- Second reduction wheel of a small servo, driven low down but joined to its pinion high up.
- Datum: axis and underside of the teeth, z up.
- Driver: 11 teeth, module 0.3, 20°, shift +0.5, 9 mm away, full teeth from z = -0.35 to 1.8.
- Own pinion: 10 teeth, module 0.4, shift +0.45, turned down to 4.4 mm from z = 4.15 to 5.7, full teeth above. No slip allowed.
- A fixed post stands inside: 7.4 mm across up to z = 2.3, then 4.6 mm up to z = 4.05.
- Outside: a 6.4 mm pinion, 9 mm away, from z = 1.85 up. Other wheels lie at z = -0.35 and 6.1.
- Torque 0.27 N m at stall, 760 rpm, in grease.
- Build rate: 50,000 a year.

A fixed post fills the middle, so this wheel becomes a cup turned upside down, with teeth on its rim and the pinion in its web.

At 9 mm centres and module 0.3 it has 49 teeth, shifted by -0.5. They are 1.5 mm wide and stop 0.35 mm below the neighbouring pinion, whose circle they overlap. Above them the cup narrows to 10.4 mm, which passes that pinion with 0.6 mm. The 8 mm bore clears the post by 0.3 mm and leaves a 1.2 mm wall.

The web is 1.5 mm thick and starts 0.15 mm above the post. Its star-shaped hole grips the pinion's turned-down teeth with a 0.01 mm press, so the teeth carry the torque.

The tooth force is 0.27 N m / 7.35 mm = 37 N on small teeth, so I use 16MnCr5 with case-hardened teeth. The cup is turned from bar, broached and hobbed; the teeth lie at the open rim, where the hob runs out freely.

The model, in FreeCAD:

```python
"""Second wheel."""

import math
import FreeCAD as App
import Part
from FreeCAD import Vector


class Gear:
    """An involute spur gear with a tooth on +x."""

    def __init__(self, module, teeth, shift, tip_d, pressure_angle=20, backlash=0.01):
        self.module = module
        self.teeth = teeth
        self.shift = shift
        self.tip_d = tip_d
        self.pressure_angle = pressure_angle
        self.backlash = backlash

    @property
    def pitch_d(self):
        return self.module * self.teeth

    @property
    def root_d(self):
        return self.module * (self.teeth - 2.5 + 2 * self.shift)

    @property
    def base_d(self):
        return self.pitch_d * math.cos(math.radians(self.pressure_angle))

    def flank(self, d, tooth, side):
        """The point at diameter d on one side (1 or -1) of a tooth."""
        alpha, roll = math.radians(self.pressure_angle), math.acos(min(1, self.base_d / d))
        thick = self.module * (math.pi / 2 + 2 * self.shift * math.tan(alpha)) - self.backlash
        half = thick / self.pitch_d + math.tan(alpha) - alpha - math.tan(roll) + roll
        return polar(d / 2, 360 * tooth / self.teeth + side * math.degrees(half))


class Cluster:
    """A compound gear: the pinion's teeth, turned down to a stub, are pressed into a star hole in the wheel."""

    def __init__(self, wheel, pinion, wheel_z, stub_d, pilot_d):
        self.wheel = wheel
        self.pinion = pinion
        self.wheel_z = wheel_z  # underside, top
        self.stub_d = stub_d
        self.pilot_d = pilot_d  # the hole that is broached to a star


def polar(r, angle):
    return Vector(r * math.cos(math.radians(angle)), r * math.sin(math.radians(angle)), 0)


SECOND = Cluster(Gear(0.3, 49, -0.5, 15.0, backlash=0.02), Gear(0.4, 10, 0.45, 5.1), (27.2, 32.9), 4.4, 3.7)
STUB_PRESS = 0.01  # on a stub's tips and flanks: its teeth carry the torque, and its bore closes by a few microns only
BREAK = 0.15
CUP_FACE, CUP_D, CUP_BORE, CUP_WEB = 1.5, 10.4, 8, 1.5  # second wheel, over the fixed post


def toothed(gear):
    """The outline of a gear."""
    start = gear.base_d  # the flanks run radially from here down to the root
    steps = [start + (gear.tip_d - start) * f for f in (0, 0.15, 0.4, 0.7, 1)]
    edges = []
    for k in range(gear.teeth):
        angle = 360 * k / gear.teeth
        rising, falling = Part.BSplineCurve(), Part.BSplineCurve()
        rising.interpolate([gear.flank(d, k, -1) for d in steps])
        falling.interpolate([gear.flank(d, k, 1) for d in reversed(steps)])
        tip = Part.Arc(gear.flank(gear.tip_d, k, -1), polar(gear.tip_d / 2, angle), gear.flank(gear.tip_d, k, 1))
        root = Part.Arc(
            gear.flank(gear.root_d, k, 1),
            polar(gear.root_d / 2, angle + 180 / gear.teeth),
            gear.flank(gear.root_d, k + 1, -1),
        )
        edges += [
            Part.LineSegment(gear.flank(gear.root_d, k, -1), gear.flank(start, k, -1)).toShape(),
            rising.toShape(),
            tip.toShape(),
            falling.toShape(),
            Part.LineSegment(gear.flank(start, k, 1), gear.flank(gear.root_d, k, 1)).toShape(),
            root.toShape(),
        ]
    return Part.Face(Part.Wire(edges))


def star_of(cluster):
    """The broached hole of a wheel, a light press fit on the pinion's stub teeth."""
    pinion = cluster.pinion
    return Gear(
        pinion.module,
        pinion.teeth,
        pinion.shift,
        cluster.stub_d - STUB_PRESS,
        pinion.pressure_angle,
        pinion.backlash + STUB_PRESS,
    )


high = SECOND.wheel_z[1] - SECOND.wheel_z[0]

cup = Part.makeCylinder(CUP_D / 2, high)
cup = cup.makeChamfer(2 * BREAK, [e for e in cup.Edges if e.BoundBox.ZMin > high - 0.01])

wheel = toothed(SECOND.wheel).extrude(Vector(0, 0, CUP_FACE))
wheel = wheel.fuse(cup).removeSplitter()
wheel = wheel.cut(Part.makeCylinder(CUP_BORE / 2, high - CUP_WEB))
wheel = wheel.cut(toothed(star_of(SECOND)).extrude(Vector(0, 0, high)))
wheel = wheel.cut(Part.makeCylinder(SECOND.pilot_d / 2, high))

result = wheel
Part.show(result)
```
